The last motor of a robot's wrist sticks out of the back of its round housing. Close that end against dust and spatter.

Datum: the housing's rear face, a ring from 140 to 178 mm across, with four M4 threads, 10 mm deep, evenly spaced on a 160 mm circle. The motor stands 31 mm out of it; there it is 98 mm square with hollowed corners, 114 mm across at the widest, and gets warm.

The housing tilts in a fork, about an axis 78 mm ahead of the datum. Nothing may swing outside 170 mm from that axis. The cap comes off when the motor is changed. 200 a year, in the arm's orange.

The cap is a round pot with a brim, moulded in PC-ABS: tough, stiff enough on a warm motor, and coloured in the mould.

Inside it is 140 mm across at the mouth, like the housing's bore, which leaves about 13 mm where the motor is widest. It is 52 mm deep outside and 49 inside, so 18 mm stay free behind the motor. The far edge is rounded to 22 mm. That brings its swing down to about 141 mm from the tilt axis, well within 170.

The brim is 178 mm across and 3 thick, and covers the housing's whole face. The four 4.5 mm holes lie 7 mm outside the pot's wall, enough for an M4 screw's washer.

Wall and brim are both 3 mm. Where they meet, the inner edge is rounded to 4.5 mm and the outer corner to 1.5, so the thickness stays even round the bend and doesn't sink. The wall leans 1° to leave the mould.

The model, in OpenSCAD:

```openscad
// Motor cap.

$fn = 192;

DRAFT = 2;
CLEAR_4 = 4.5;
HOOD_WALL = 3;
TILT_BORE = 140;
TILT_CAP_H = 52;
BRIM_D = 178;
CAP_SPOTS_D = 160;
WALL_DRAFT = 1;
CAP_EDGE = 22;
STEPS = 20;
eps = 0.01;

// An arc tangent to the drafted wall of diameter d at z = 0, its centre at height z.
// A positive r curves in to the axis, a negative one out to the brim.
function bend(d, z, r) = [
    for (k = [0 : STEPS])
        let (a = WALL_DRAFT + (90 - WALL_DRAFT) * k / STEPS)
        [d / 2 - z * tan(WALL_DRAFT) - r / cos(WALL_DRAFT) + r * cos(a), z + r * sin(a)]
];

function reversed(points) = [for (k = [len(points) - 1 : -1 : 0]) points[k]];

module profile() {
    outer_d = TILT_BORE + 2 * HOOD_WALL;
    edge_z = TILT_CAP_H - CAP_EDGE;
    polygon(concat(
        // inside
        [[0, TILT_CAP_H - HOOD_WALL]],
        reversed(bend(TILT_BORE, edge_z, CAP_EDGE - HOOD_WALL)),
        bend(TILT_BORE, 1.5 * HOOD_WALL, -1.5 * HOOD_WALL),
        // brim
        [[BRIM_D / 2, 0], [BRIM_D / 2 - HOOD_WALL * tan(DRAFT), HOOD_WALL]],
        // where the wall meets the brim
        reversed(bend(outer_d, 1.5 * HOOD_WALL, -HOOD_WALL / 2)),
        // outside
        bend(outer_d, edge_z, CAP_EDGE),
        [[0, TILT_CAP_H]]
    ));
}

difference() {
    rotate_extrude() profile();
    for (a = [0 : 90 : 270])
        rotate([0, 0, a])
            translate([CAP_SPOTS_D / 2, 0, -eps])
                cylinder(d = CLEAR_4, h = HOOD_WALL + 2 * eps);
}
```
